Beside the cylinder of an oil-lubricated vacuum pump, this box stores 0.5 litre of oil below the discharge ports and leads 20 m³/h of oily gas through a demister (30×56 mm) to a filter cartridge, at 85 °C and 1.4 bar proof pressure. In mm, x runs left from the cylinder joint, y back from the cover joint, z up from the bench: cylinder, four M6, 44×98 about y 92.5, z 85, 9 mm ports at z 58, reed parts 6.5 proud; cartridge 54×180 with 26×14 spigot on x 52, z 117, starting at y 12; cover, four M6 on a 70 square about that axis; M8×1 pipe ports at x −3, feed y 25, z 36, return y 13, z 51; motor, 135 across, on x −51, z 80 behind y 213; M8 mount at x 84, y 98, z 15. Users fill, drain and read the oil; we need 1,500 yearly.

The box needs two rooms, one above the other, so I cast it in A356 in a gravity die with a sand core. The mouth, reed window, filler, sight glass and rear plug openings all support the core.

A 5 mm shelf parts the filter chamber from the sump. The sump is 82 × 250 mm inside, so 0.5 litre stands 25 mm deep, at z 51; the ports start at z 53.5. A weir at z 64 keeps the ports themselves under oil.

The widest flat wall spans 88 mm at about 5 mm thick. At 1.4 bar it sees roughly 0.5 × 0.14 × 88² / 5² = 22 MPa, which A356 carries.

Flutes 6 mm deep cool the sump and draw with the die, which parts along the middle. A hollow in the inner side clears the motor. The filter socket and the demister's seat are both cut from the rear plug hole, so they share one axis. A small well at the front collects the filter's oil for the return pipe.

The part in build123d (millimetres):

```python
"""Separator box. Here x runs right from the outer wall, so the cylinder joint lies at x = 101 and the brief's x is 101 - x; y and z are the brief's."""

from collections import namedtuple
from math import cos, radians, sin, sqrt
from build123d import *

UP, DOWN = (Align.CENTER, Align.CENTER, Align.MIN), (Align.CENTER, Align.CENTER, Align.MAX)
RIGHT = (1, 0, 0)
LEFT = (-1, 0, 0)
BACK = (0, 1, 0)
FRONT = (0, -1, 0)
BELOW = (0, 0, -1)
CUT = Mode.SUBTRACT
Tap = namedtuple("Tap", "d pitch core thread depth")
M6 = Tap(6, 1, 5, 13, 16)
M8 = Tap(8, 1.25, 6.8, 14, 17.5)
M8_FINE = Tap(8, 1, 7, 10, 14)
G12, G34, G1 = Tap(20.955, 1.814, 19, 20, 23), Tap(26.441, 1.814, 24.5, 18, 21), Tap(33.249, 2.309, 30.75, 14, 66)  # ISO 228
STOCK = 1.5
DIE_DRAFT = 1.5
GROOVE_W = 3
GROOVE_DEPTH = 1.5
BOX_W, BOX_L, BOX_LOW, BOX_TOP, BOX_CHAMFER, WALL = 98, 280, 20, 161, 12, 5
BOX_MID, SHELF_Z, SUMP_L = BOX_W / 2, 77, 262
FLUTES, FLUTE_Y, FLUTE_PITCH, FLUTE_W, FLUTE_DEPTH = 7, 35, 25, 17, 6
GLASS_PAD_X, GLASS_AT, DRAIN_AT = -2, (211, 45), (245, 37)
FILL_AT, FILTER_Z, MOUTH_D = (BOX_MID, 248, 159.5), 117, 62
RISER_Y, END_PLUG_AT = 213, (BOX_MID, 278, FILTER_Z)  # the room in which the gas rises from the sump, and its plug
SOCKET_Y, SOCKET_D, SOCKET_CORE, SOCKET_BOSS = 192, 26, 22, (40, 25)  # takes the filter's spigot
CRADLE_ANGLE, CRADLE_GAP, CRADLE_Y = 32, 0.8, (12, 186)  # two ribs lead the filter to its socket; oil drains round their ends
PAD_X, TUBE_PAD_X = 101, 104
RETURN_OUT, FEED_OUT = (13, 51), (25, 36)
FOOT_D = 30
FOOT_H = 15
BOX_FOOT = (17, 98)
STAGE_L = 65
ECCENTRIC = 5
SHAFT = (0, -ECCENTRIC)
FLANGE_X = -51
FLANGE_H = 114
FLANGE_BOLTS = (44, 98)
PORT_Y = -27
WINDOW, WINDOW_Y, WINDOW_RING = (46, 52), -12, (54, 60, 9)  # the reed's room and the O-ring round it
WEIR_Y, WEIR_GAP = PORT_Y + 6, 12  # keeps the discharge ports under oil
STAGE_X, STAGE_Y, STAGE_Z = PAD_X - FLANGE_X, 92.5, 85
LANTERN_L = 106
MOTOR_D = 130
COVER_SCREWS = 70
FILTER_D = 54
STAGE = Pos(STAGE_X, STAGE_Y, STAGE_Z) * Rot(X=90)


def facing(point, way):
    return Plane(point, z_dir=way).location


def hole(d, depth):
    Cylinder(d / 2, depth, align=DOWN, mode=CUT)


def tapped(tap):
    hole(tap.d, tap.thread)
    hole(tap.core, tap.depth)


def spot_face(d, height=10):
    Cylinder(d / 2, height, align=UP, mode=CUT)


def turned(*outline, mode=Mode.ADD):
    """Revolves a closed outline of (radius, z) about Z."""
    revolve(Face(Wire.make_polygon([(r, 0, z) for r, z in outline])), Axis.Z, mode=mode)


def block(low, high, radius=3):
    with BuildPart() as rounded:
        with Locations(low):
            Box(*(Vector(high) - Vector(low)), align=Align.MIN)
        fillet(rounded.edges(), radius)
    return rounded.part


BOX_FRONT = Plane((BOX_MID, 0, FILTER_Z), x_dir=RIGHT, z_dir=FRONT)
BOX_PAD = Plane((PAD_X, STAGE_Y, STAGE_Z), x_dir=BACK, z_dir=RIGHT)
MOTOR = STAGE * Pos(*SHAFT, -STAGE_L / 2 - LANTERN_L)


def motor_room(wall):
    """The hollow in the box's inner side that clears the motor"""
    r = MOTOR_D / 2 + 5 + wall
    with BuildPart() as room:
        turned((0, 24 + wall), (r - 25, 24 + wall), (r, 16 + wall), (r, -80), (0, -80))
    return MOTOR * room.part


def cradle():
    """Two ribs on the shelf, whose ramps take the filter up from the mouth"""
    crest, (front, back) = FILTER_D / 2 + CRADLE_GAP + WALL / 2, CRADLE_Y
    x, top = crest * sin(radians(CRADLE_ANGLE)), FILTER_Z - crest * cos(radians(CRADLE_ANGLE)) + WALL / 2
    with BuildPart() as ribs:
        with BuildSketch(Plane.YZ.offset(BOX_MID - x), Plane.YZ.offset(BOX_MID + x)):
            Polygon((front, SHELF_Z), (back, SHELF_Z), (back, top), (front + 15, top), (front, top - 7), align=None)
        extrude(amount=WALL / 2, both=True)
        fillet(ribs.edges(), 2.4)
    return ribs.part


def box_core():
    """Filter chamber, sump, riser and return well, with their prints"""
    inner, floor, top = BOX_W - WALL, SHELF_Z + WALL, BOX_TOP - WALL - 1
    with BuildPart() as core:
        with Locations((WALL, WALL + 1, floor)):
            Box(inner - WALL, BOX_L - 2 * WALL - 2, top - floor, align=Align.MIN)
        chamfer(core.edges().filter_by(Axis.Y).group_by(Axis.Z)[-1], BOX_CHAMFER - 4)
        fillet(core.edges(), 3)
        add(block((0, RISER_Y - WALL, SHELF_Z), (BOX_W, RISER_Y, BOX_TOP), 2), mode=CUT)  # riser wall
        add(cradle(), mode=CUT)
        add(block((FLUTE_DEPTH + WALL, WALL + 1, BOX_LOW + WALL + 1), (inner, SUMP_L - WALL - 1, SHELF_Z)))  # sump
        add(block((FLUTE_DEPTH + WALL + 1, RISER_Y + 1, SHELF_Z - 10), (inner - 1, SUMP_L - WALL - 2, floor + 10)))
        add(block((74, -5, 41), (BOX_W + 5, 38, floor - 1)), mode=CUT)  # return well
        add(block((79, WALL + 1, 46), (inner, 33, floor + 10)))
        add(motor_room(WALL), mode=CUT)
        with Locations(BOX_FRONT):
            Cylinder(MOUTH_D / 2, 50)
            with GridLocations(COVER_SCREWS, COVER_SCREWS, 2, 2):
                hole(20, 21)  # screw bosses
            with Locations((0, 0, -SOCKET_Y)):
                hole(*SOCKET_BOSS)
                Cylinder(SOCKET_CORE / 2, SOCKET_BOSS[1], align=DOWN)
                Cone(SOCKET_D / 2 - 1, SOCKET_D / 2 + 1.5, 5, align=DOWN)  # lead-in for the O-ring
        with Locations(BOX_PAD):
            with GridLocations(*FLANGE_BOLTS, 2, 2):
                hole(15, 21)
            with Locations((0, WINDOW_Y)):
                add(block((-29, -32, -13), (29, 32, 5), 5), mode=CUT)  # back of the reed's room
        with BuildSketch(BOX_PAD.offset(-8)), Locations((0, WINDOW_Y)):
            RectangleRounded(*WINDOW, 5)
        extrude(amount=28)
        with BuildSketch(BOX_PAD), Locations((0, WEIR_Y + WEIR_GAP / 2)):
            RectangleRounded(WINDOW[0] - 4, WEIR_GAP, 4)  # way to the sump
        extrude(amount=-20)
        with Locations(FILL_AT):
            hole(40, 13)
        with Locations(FILL_AT, facing((GLASS_PAD_X, *GLASS_AT), LEFT)):
            Cylinder(10.5, 40)
        with Locations(facing(END_PLUG_AT, BACK)):
            hole(44, 18)
            Cylinder(13.5, 44)
        with Locations(facing((*BOX_FOOT, FOOT_H), BELOW)):
            hole(18, 24)
    return core.part


def box_blank():
    """The outside as cast; the die parts along the middle."""
    foot = BOX_FOOT[1]
    with BuildPart() as boss:  # the rib over the mount flares into it
        turned((0, BOX_LOW + 1), (FOOT_D / 2 + 1, BOX_LOW + 2), (FOOT_D / 2 + 1, BOX_LOW + 8), (0, BOX_LOW + 30))
    with BuildPart() as box:
        with BuildSketch(Plane.YZ.offset(BOX_MID)) as side:
            Polygon((-2.5, BOX_LOW), (foot - 14, BOX_LOW), (foot - 12, FOOT_H - 2.5), (foot + 12, FOOT_H - 2.5), (foot + 14, BOX_LOW),
                    (SUMP_L, BOX_LOW), (SUMP_L, SHELF_Z - 1), (BOX_L, SHELF_Z - 1), (BOX_L, BOX_TOP), (-2.5, BOX_TOP), align=None)
            fillet(side.vertices(), 3.5)
        extrude(amount=BOX_MID, both=True, taper=DIE_DRAFT)
        fillet([e for i in (0, -1) for e in box.faces().sort_by(Axis.X)[i].edges()], 1.5)
        with Locations((0, BOX_L / 2, BOX_TOP), (BOX_W, BOX_L / 2, BOX_TOP)):
            Box(BOX_CHAMFER * sqrt(2), 2 * BOX_L, BOX_CHAMFER * sqrt(2), rotation=(0, 45, 0), mode=CUT)
        add(motor_room(0), mode=CUT)
        with BuildSketch(Plane.YZ):  # flutes between the cooling ribs
            with Locations([(FLUTE_Y + i * FLUTE_PITCH, 0) for i in range(FLUTES)]):
                RectangleRounded(FLUTE_W, 2 * SHELF_Z, 3.5)
            RectangleRounded(2 * (FLUTE_Y - FLUTE_PITCH) + FLUTE_W, 2 * SHELF_Z, 3.5)
        extrude(amount=FLUTE_DEPTH, taper=20, mode=CUT)
        add(Pos(BOX_FOOT) * boss.part)
        with BuildSketch(Plane((0, 226.5, 44.5), x_dir=FRONT, z_dir=LEFT)):  # pad for sight glass and drain
            RectangleRounded(65, 43, 4)
        extrude(amount=STOCK - GLASS_PAD_X, taper=10)
        with BuildSketch(BOX_PAD.offset(BOX_W - PAD_X)):
            RectangleRounded(STAGE_L + 2, FLANGE_H + 2, 5)
        extrude(amount=PAD_X - BOX_W + STOCK, taper=10)
        with BuildSketch(Plane.YZ.offset(BOX_W)):
            SlotCenterPoint((Vector(RETURN_OUT) + Vector(FEED_OUT)) / 2, FEED_OUT, 19)
        extrude(amount=TUBE_PAD_X - BOX_W + STOCK, taper=10)
    return box.part


with BuildPart() as box:
    add(box_blank())
    add(box_core(), mode=CUT)
    with Locations((GLASS_PAD_X, 0, FOOT_H)):  # milled faces
        Box(TUBE_PAD_X - GLASS_PAD_X, 2 * BOX_L, BOX_TOP, align=Align.MIN, mode=Mode.INTERSECT)
    with Locations(BOX_PAD):
        Box(STAGE_L + 10, FLANGE_H + 10, 5, align=UP, mode=CUT)
        with GridLocations(*FLANGE_BOLTS, 2, 2):
            tapped(M6)
    with BuildSketch(BOX_PAD), Locations((0, WINDOW_Y)):  # O-ring groove
        for grow, mode in ((GROOVE_W, Mode.ADD), (-GROOVE_W, CUT)):
            RectangleRounded(WINDOW_RING[0] + grow, WINDOW_RING[1] + grow, WINDOW_RING[2] + grow / 2, mode=mode)
    extrude(amount=-GROOVE_DEPTH, mode=CUT)
    with Locations(BOX_FRONT):
        with GridLocations(COVER_SCREWS, COVER_SCREWS, 2, 2):
            tapped(M6)
    with Locations([facing((TUBE_PAD_X, *at), RIGHT) for at in (RETURN_OUT, FEED_OUT)]):
        tapped(M8_FINE)
    with Locations(facing((GLASS_PAD_X, *GLASS_AT), LEFT)):
        tapped(G34)
    with Locations(facing((GLASS_PAD_X, *DRAIN_AT), LEFT)):
        tapped(G12)
    with Locations(FILL_AT):
        spot_face(38)
        tapped(G34)
    with Locations(facing(END_PLUG_AT, BACK)):  # the tap drill also cuts the demister's seat behind the socket
        spot_face(42)
        tapped(G1)
        hole(SOCKET_D, END_PLUG_AT[1] - SOCKET_Y)
    with Locations(facing((*BOX_FOOT, FOOT_H), BELOW)):
        tapped(M8)

result = box.part
```
